Between a drone arm's elbow and its motor housing we need a straight link, 800 a year.

Both neighbours have round sockets of 30.2 mm bore that clamp. Their shoulders are 301.5 mm apart. The elbow's socket is 44 mm deep and the housing's 36 mm. Each has a level M3 cross bolt, square to the arm: 5 mm from the elbow's shoulder, and 12 mm from the housing's. A 7 mm harness runs through the inside, past the bolts.

The motor's axis is 60 mm beyond the housing's shoulder, and it lifts with 142 N at peak. Stores will hold only one section for this link and the arm's inner one, which sees 101 N m at its socket. I want a factor of two on yield in both. The link is outdoors, in spray.

At the elbow socket's mouth the motor is 317.5 mm away, so the bending is 142 × 0.3175 = 45 N m. The inner link's 101 N m settles the common section.

A 6061-T6 tube of 30 × 1.5 mm has a section modulus of 912 mm³. That gives 49 MPa here and 111 MPa in the inner link, against 240 MPa at yield. With a 1 mm wall the inner link would reach 158 MPa and miss the factor of two.

The tube is sawn to 301.5 mm, drilled and anodised; no end needs machining. Its two 3.4 mm holes are 5 mm from one end and 12 mm from the other. They run level, so they lie where bending from thrust is nil. The 27 mm bore leaves room for the harness beside each bolt.

The model, in CadQuery:

```python
"""Outer tube."""

import cadquery as cq

OUTER_L = 376.5  # elbow pivot to motor axis
TUBE_D, TUBE_WALL = 30, 1.5
PIVOT_X = 8
ELBOW_DEEPER = 3
FRAME_T = 17
SHOULDER_T = 3
SOCKET_BOLT = 8
BOX_X0 = -64
BOX_END = 7
MOTOR_X = OUTER_L + PIVOT_X  # elbow face to motor axis
BOX_SHOULDER = BOX_X0 + BOX_END - SHOULDER_T
ELBOW_FRAME_T = FRAME_T + ELBOW_DEEPER
OUTER_TUBE_X = ELBOW_FRAME_T + SHOULDER_T
OUTER_TUBE_L = MOTOR_X + BOX_SHOULDER - OUTER_TUBE_X
CLEAR = {3: 3.4, 4: 4.5, 5: 5.5}

OUTER_TUBE_HOLES = [
    (SOCKET_BOLT - SHOULDER_T, 0),
    (MOTOR_X + BOX_X0 - SOCKET_BOLT - OUTER_TUBE_X, 0),
]

tube = (
    cq.Workplane("YZ")
    .circle(TUBE_D / 2)
    .circle(TUBE_D / 2 - TUBE_WALL)
    .extrude(OUTER_TUBE_L)
)
holes = (
    cq.Workplane("XZ")
    .pushPoints(OUTER_TUBE_HOLES)
    .circle(CLEAR[3] / 2)
    .extrude(TUBE_D / 2 + 1, both=True)
)

result = tube.cut(holes)
```
